This moving bridge carries the cross axis of a plate reader's stage, in a dark chamber at up to 65 °C; 600 are built a year. Measured from the left guide block's centre, x to the right and y to the rear, it rides on blocks at x 0 and 240, each with four M3 threads spaced 20 x 15 mm, their tops 3 mm above a heated floor, and has room from x -37 to 274. On top go a cross rail (M3 screws at x 67, 117 and 192, y -1), a motor bracket (x 47, y 19 and 39), a sensor (x 195, y 10.5) and a cable chain's end (x -26, y 38.5); the drive nut's bar is screwed on from below at x 227 and 255, y 38, and loading a plate puts 3 N at x 164, 186 mm ahead of the blocks.

Everything mounts on two parallel faces, so a flat plate is enough: aluminium 6061-T6, laser-cut, drilled and tapped in a jig, and anodised black against stray light.

The plate is 6 mm thick. The loading force twists it by 3 x 186 = 558 N mm, of which 164/240, or 381 N mm, goes to the nearer block, 76 mm away. That turns it 381 x 76 / (26 000 x 4040) = 0.0003 rad, about 0.05 mm at the load. The thickness also gives the M3 threads up to two diameters of length, and screws can end flush above the heated floor, only 3 mm below.

The main outline is 283 x 60 mm. A small ear at the rear left carries the cable chain's end, so the whole plate need not be wider there.

The holes over the guide blocks are 3.4 mm, so each block can settle on its own rail before its screws are tightened.

CAD program (OpenSCAD, mm):

```openscad
/* Gantry. Its origin lies on the underside, 135 mm to the right of the left guide block's centre and 15 mm behind it. */

$fn = 96;

eps = 0.01;
THREAD = 3;
CLEAR = 3.4;  // clearance holes
BLOCK_HOLES = [for (x = [-7.5, 7.5], y = [-10, 10]) [x, y]];
X_RAIL_HOLES = [-97, -47, 28];
X_FOOT_HOLES = [[12, -10], [12, 10]];
LINK_T = 10;  // the bar between a nut and what it drives
LINK_HOLES = [32, 60];
GANTRY_T = 6;

// Places on the machine, seen from above
GANTRY = [0, -178];
Y_GUIDES = [[-135, -193], [105, -193]];
X_GUIDE = [29, -194];
Y_LINK = [152, -160];
X_BRACKET = [-100, -164];
SENSOR = [57, -182.5];
SENSOR_HOLE = [3, 0];
CHAIN_END = [-161, -163];
CHAIN_HOLE = [-8.5, 0];

module outline(x, y, r = 3) {
    translate([x[0] + r, y[0] + r])
        offset(r = r)
            square([x[1] - x[0] - 2 * r, y[1] - y[0] - 2 * r]);
}

module hole(at, d) {
    translate([at[0], at[1], -eps])
        cylinder(d = d, h = GANTRY_T + 2 * eps);
}

module screw_holes() {
    // Gantry screws, into the blocks of the Y guides
    for (guide = Y_GUIDES)
        translate(guide) rotate(90)
            for (p = BLOCK_HOLES) hole(p, CLEAR);

    // X rail screws
    for (x = X_RAIL_HOLES) hole(X_GUIDE + [x, 0], THREAD);

    // X bracket screws
    for (p = X_FOOT_HOLES) hole(X_BRACKET + p, THREAD);

    // Y link screws
    for (x = LINK_HOLES) hole(Y_LINK + [-x, LINK_T / 2], CLEAR);

    // Sensor screw
    hole(SENSOR + SENSOR_HOLE, THREAD);

    // Chain screw
    translate(CHAIN_END) rotate(-90) hole(CHAIN_HOLE, THREAD);
}

difference() {
    linear_extrude(GANTRY_T)
        union() {
            outline([-150, 133], [-30, 30]);
            outline([-169, -140], [8, 30]);  // ear for the drag chain
        }
    translate(-GANTRY) screw_holes();
}
```
